Needed: the leg that carries one corner of a scale's platform down to a lever. There are four per scale, so 16,000 a year.

Datum: the lever's knife edge, which points up.
- The edge is the corner of a 6 mm square pivot, 32 mm long, that passes through a lever arm 4 mm thick at its middle.
- The platform's flat steel underside is 67 mm above the datum; the part is fixed to it for good.
- On the way it passes through a hole in the fixed base, 24 mm along the pivot by 26 mm across it, from 46 to 48 mm above the datum. It must not touch the hole's sides when the platform shifts by 2.5 mm across the pivot.
- The lever must be free to rock 5 degrees either way on the edge.
- Load: up to 1,780 N straight down, with a person on one foot over this corner.
- The contact has to last 250,000 weighings.

Two legs, one on each side of the lever arm, load the pivot evenly. A U of 2 mm DC01 sheet gives both legs and a flat bridge to weld to the platform. With 12 mm inside it measures 16 x 18 mm, so it has 4 mm all round in the base's hole.

Buckling settles the sheet. Taking the lower ends as free, a leg 18 mm wide and 67 mm long holds about 1,390 N and carries 890 N. In 1.5 mm sheet it would hold under 600 N and fail.

Each leg ends in a fork with a 110 degree V, in which the edge can rock 10 degrees. The prongs reach 5.5 mm past the edge and keep the leg from hopping off.

At this number the blank is stamped and formed in one multi-slide tool. The seats are then shaved in line. Only they are case hardened, because the bridge has to stay weldable.

The model, in OpenSCAD:

```openscad
// Platform bearing. Two forked legs, whose V seats stand on the knife edge.
// Drawn upside down, with the platform's underside on z = 0.

$fn = 96;

BASE_T = 2;
BASE_H = 70;
FOOT_H = 4;
BASE_TOP = FOOT_H + BASE_H;
PLATFORM_T = 2.5;
PLATFORM_POST = 25;
BASE_POST = 3;
POST_WASHER = 1.2;
CHECK_Z = BASE_TOP - BASE_T - POST_WASHER - BASE_POST;
PLATFORM_TOP = CHECK_Z + PLATFORM_POST + PLATFORM_T;
PIVOT = 6;
EDGE = PIVOT / sqrt(2);
VEE = 110;
VEE_ROOT = 1;
EYE_W = 11.5;  // the eye clears the pivot's side corners by 1.5
EYE_H = 9.5;
LINK_T = 2;
MEDIUM = 12;
LEVER_Z = 30;
EDGE_Z = LEVER_Z - EDGE;  // height of the knife edge over the floor

function arc(centre, r, from, to, steps = $fn / 4) = [
    for (i = [0:steps])
        let (a = from + (to - from) * i / steps)
            centre + r * [cos(a), sin(a)]
];

// A rectangle that stands on y = 0, with its two lower corners rounded.
module round_bottom(width, height, r) {
    polygon(concat(
        arc([r - width / 2, r], r, 180, 270),
        arc([width / 2 - r, r], r, 270, 360),
        [[width / 2, height], [-width / 2, height]]
    ));
}

// A U with its bridge on z = 0 and its legs up. Its child is cut through both legs.
module stirrup(width, height, inside) {
    intersection() {
        rotate([90, 0, 0])
            linear_extrude(width + 2, center = true)
                difference() {
                    round_bottom(inside + 2 * LINK_T, height + 1, 2 * LINK_T);
                    translate([0, LINK_T])
                        round_bottom(inside, height, LINK_T);
                }
        rotate([90, 0, 90])
            linear_extrude(inside + 2 * LINK_T + 2, center = true)
                difference() {
                    translate([0, height])
                        mirror([0, 1])
                            round_bottom(width, height + 1, 1);
                    children();
                }
    }
}

// The profile of the V seats, whose round root lies at height z.
module eye(z) {
    half = VEE / 2;
    side = EYE_W / 2 - VEE_ROOT;
    shoulder = VEE_ROOT + side / tan(half);
    translate([0, z])
        polygon(concat(
            arc([-side, shoulder], VEE_ROOT, 180, 180 + half),
            arc([0, VEE_ROOT], VEE_ROOT, 180 + half, 360 - half),
            arc([side, shoulder], VEE_ROOT, 360 - half, 360),
            [[EYE_W / 2, EYE_H], [-EYE_W / 2, EYE_H]]
        ));
}

BEARING_SEAT = PLATFORM_TOP - PLATFORM_T - EDGE_Z;

stirrup(18, BEARING_SEAT + 5.5, MEDIUM)
    eye(BEARING_SEAT);
```
